This piece joins a table leg's tube to the socket under the table top. The tube measures 25 mm outside and 23.4 mm inside. The socket has an 18.2 mm bore, 26 mm deep, with a 45° chamfer that opens it to 20.4 mm at the mouth, and two opposed slots 9 mm wide reaching 13.7 mm from the axis. Ledges 18 mm above its mouth form 3° ramps, and sprung pawls there have notches 13.4 mm from the axis.

After a quarter turn the joint must be tight and stay so. It carries 250 N along the leg, 50 N sideways at a foot 364 mm below the mouth, and 2 N·m when the user twists the leg's height lock. That lock rises to 47 mm below the mouth. Damp and sun are normal. The yearly need is 80,000.

Bending at the mouth is 50 × 364 = 18.2 N·m. An 18 mm spigot with a 4 mm wall has a section modulus of 518 mm³, so it sees 35 MPa, and a 1.2 mm fillet eases its root. PA6-GF30 bears that, though less well when moist.

The spigot is 25 mm long and its rounded nose finds the bore first. Two lugs, tilted like the ramps, sit 0.04 mm tight and pull the 4 mm flange onto the mouth. Each has a tooth with a gentle leading flank and a steep holding one.

Below the flange, a 36 mm shank is pressed 0.06 mm tight into the tube. Two moulded dishes receive dimples punched in the tube; at 2 N·m each takes about 85 N. The body is hollow for even walls. The mould parts along the axis, with the lugs in the pull and a core on a slide.

The model, in CadQuery:

```python
"""Connector."""

import cadquery as cq
from math import radians, tan

DRAFT = 0.5
WALL = 2.3
FLANGE_T = 4
FLOOR_T = 3
CORE_R = 1.2
SPIGOT_D = 18
SPIGOT_L = 25
SPIGOT_WALL = 4
LEDGE = 18
RAMP = 3
LUG_SPAN, LUG_W, LUG_H, LUG_PLAY, LUG_GRIP = 25, 8, 4.5, 1, 0.04
TOOTH_R = 13.4
TOOTH_LEAD = 30
TOOTH_BACK = 45
CONNECTOR_SHANK_L = 36
UPPER_D = 25
UPPER_WALL = 0.8
SHANK_GRIP = 0.06
LEAD_IN = 0.8
UPPER_BORE = UPPER_D - 2 * UPPER_WALL
STAKE, STAKE_ROW, STAKE_TURN = (6, 0.75), (6, 13), -45  # these key the shanks, and are shallow enough for hard tube


def drafted(height):
    """What the mould's draft takes off a radius over this height."""
    return height * tan(radians(DRAFT))


def rounded(corners):
    """A polygon of (x, y, corner radius)."""
    points = [(x, y) for x, y, _ in corners]
    face = cq.Sketch().polygon(points + points[:1])
    for x, y, radius in corners:
        if radius:
            face = face.vertices(cq.selectors.NearestToPointSelector((x, y, 0))).fillet(radius).reset()
    return face


def dimples(face_d, size, heights, *turns):
    """The dishes that a ball-nosed punch leaves in a round face."""
    width, depth = size
    ball_r = (width**2 / 4 + depth**2) / (2 * depth)
    return [
        cq.Workplane("XY", origin=(face_d / 2 - depth + ball_r, 0, z))
        .sphere(ball_r)
        .rotate((0, 0, 0), (0, 0, 1), turn)
        for z in heights
        for turn in turns
    ]


def tooth(tip_r=0):
    """A lug's tooth, or a notch for it: it leads with its gentle flank and holds with its steep one."""
    root = LUG_SPAN / 2 - LUG_PLAY / 4
    lead, back = ((TOOTH_R - root) / tan(radians(flank)) for flank in (TOOTH_LEAD, TOOTH_BACK))
    return rounded([(root, -back, 0), (TOOTH_R, 0, tip_r), (root, lead, 0)])


bottom, shank_r, spigot_r = -FLANGE_T - CONNECTOR_SHANK_L, (UPPER_BORE + SHANK_GRIP) / 2, SPIGOT_D / 2
tip_r = spigot_r - drafted(SPIGOT_L)

# tilted like the ramp; the spigot's nose leads it into the bore
lug_side = rounded([
    (y, z + y * tan(radians(RAMP)), r)
    for y, z, r in (
        (-LUG_W / 2, 0, 0),
        (LUG_W / 2, 0, 0),
        (LUG_W / 2, LUG_H, CORE_R),
        (-LUG_W / 2, LUG_H, CORE_R),
    )
])
lug = (
    cq.Workplane("XY")
    .circle(LUG_SPAN / 2)
    .extrude(SPIGOT_L)
    .union(cq.Workplane("XY").placeSketch(tooth(LEAD_IN / 4)).extrude(SPIGOT_L))
    .intersect(
        cq.Workplane("YZ", origin=(0, 0, LEDGE - LUG_GRIP)).placeSketch(lug_side).extrude(LUG_SPAN)
    )
)

body = rounded([
    (0, bottom, 0),
    (shank_r, bottom, LEAD_IN),
    (shank_r, -FLANGE_T, 0),
    (UPPER_D / 2, -FLANGE_T, 0),
    (UPPER_D / 2, 0, 0),
    (spigot_r, 0, CORE_R),
    (tip_r, SPIGOT_L, LEAD_IN),
    (0, SPIGOT_L, 0),
])
core = rounded([
    (0, bottom, 0),
    (shank_r - WALL, bottom, 0),
    (shank_r - FLOOR_T, -FLOOR_T, CORE_R),
    (spigot_r - SPIGOT_WALL, -FLOOR_T, CORE_R),
    (tip_r - SPIGOT_WALL, SPIGOT_L - FLOOR_T, CORE_R),
    (0, SPIGOT_L - FLOOR_T, 0),
])
part = (
    cq.Workplane("XZ")
    .placeSketch(body)
    .revolve(360, (0, 0, 0), (0, 1, 0))
    .union(lug)
    .union(lug.rotate((0, 0, 0), (0, 0, 1), 180))
    .cut(cq.Workplane("XZ").placeSketch(core).revolve(360, (0, 0, 0), (0, 1, 0)))
)
for dish in dimples(UPPER_BORE, STAKE, [-FLANGE_T - at for at in STAKE_ROW], STAKE_TURN):
    part = part.cut(dish)

result = part
```
